We need the nut that loads the stem packing of a small acid valve and is retightened now and then in service. Heights are from the top rim of the valve's neck, in mm, up positive.

- Neck: external thread 22 × 1.25, ending at 0.
- Follower: a ring 17.1 across whose top face stands at +3.0. The nut presses on it with 0.6 N m of tightening and must be able to follow it down by 1.8.
- Stem: 11.5 across, turning and rising through the nut.
- Panel nut on the same thread: its top is at −16.6.
- Handle on the stem: its hub can come down to +7.5.

At 12.4 bar, the most that the valve carries when cold, the packing pushes up with 156 N. The valve carries liquid at up to 148 °C, then at no more than 3.4 bar; the nut stays outside it but gets acid splashes, and may be coloured. 3,000 a year.

The nut gets acid splashes and warmth from the liquid, and PFA bears both; it is blue, since it isn't wetted. It is injection moulded, with the thread formed on an unscrewing core.

The nut is 19 mm high and stands from −13 to +6. Its thread runs 1.8 mm past the neck's rim, and its foot starts 3.6 mm above the panel nut, so it can follow the packing by the full 1.8 before anything meets. The handle's hub still clears its top by 1.5 mm at the lowest.

Inside, a 3 mm roof bears on the follower, in a pocket that keeps the ring centred. The hole in the roof is about 12 mm, 0.2 or more clear of the stem all round, so that the nut never rubs on it.

Outside is a hexagon of 25.4 mm across flats, which leaves at least 1.5 mm of wall over the thread. Its flats lean by 0.6° for the mould, and the upper end is round.

CAD program (CadQuery, mm):

```python
"""Packing nut, standing with its foot on z = 0; the neck's rim is then at z = 13.

NECK_TOP, PACKING_TOP and PACKING_NUT_TOP are heights from the axis of the valve's ports.
"""

import math

import cadquery as cq

NECK_D = 22
NECK_TOP = 43.5
GLAND_D = 17
STEM_D = 11.5
PACKING_TOP = 41.2
FOLLOWER_H = 5.3
TAKE_UP = 1.8  # how far the packing nut, tightened to 0.6 N m, can follow the packing
PACKING_NUT_AF, PACKING_NUT_H, PACKING_NUT_TOP = 25.4, 19, 49.5


def revolved(*outline):
    """A round body from its outline of (diameter, z)."""
    return (
        cq.Workplane("XZ")
        .polyline([(d / 2, z) for d, z in outline])
        .close()
        .revolve(360, (0, 0, 0), (0, 1, 0))
    )


def nut_body(af, high, crown):
    """A drafted hexagon with its corners chamfered, under a round crown of that height."""
    envelope = revolved(
        (0, 0),
        (af * 1.2, 0),
        (af * 1.2, high - crown - af * 0.07),
        (af - 0.7, high - crown),
        (af - 0.9, high - 0.8),
        (af - 2.5, high),
        (0, high),
    )
    return (
        cq.Workplane("XY")
        .polygon(6, af / math.cos(math.pi / 6))
        .extrude(high, taper=0.6)
        .intersect(envelope)
    )


def packing_nut_bore():
    thread, roof = (PACKING_NUT_H - PACKING_NUT_TOP + z for z in (NECK_TOP + TAKE_UP, PACKING_TOP + FOLLOWER_H))
    return revolved(
        (0, 0),
        (NECK_D, 0),
        (NECK_D, thread),
        (GLAND_D + 0.6, thread),
        (GLAND_D + 0.4, roof),
        (STEM_D + 0.5, roof),
        (STEM_D + 0.4, PACKING_NUT_H),
        (0, PACKING_NUT_H),
    )


result = nut_body(PACKING_NUT_AF, PACKING_NUT_H, 3).cut(packing_nut_bore())
```
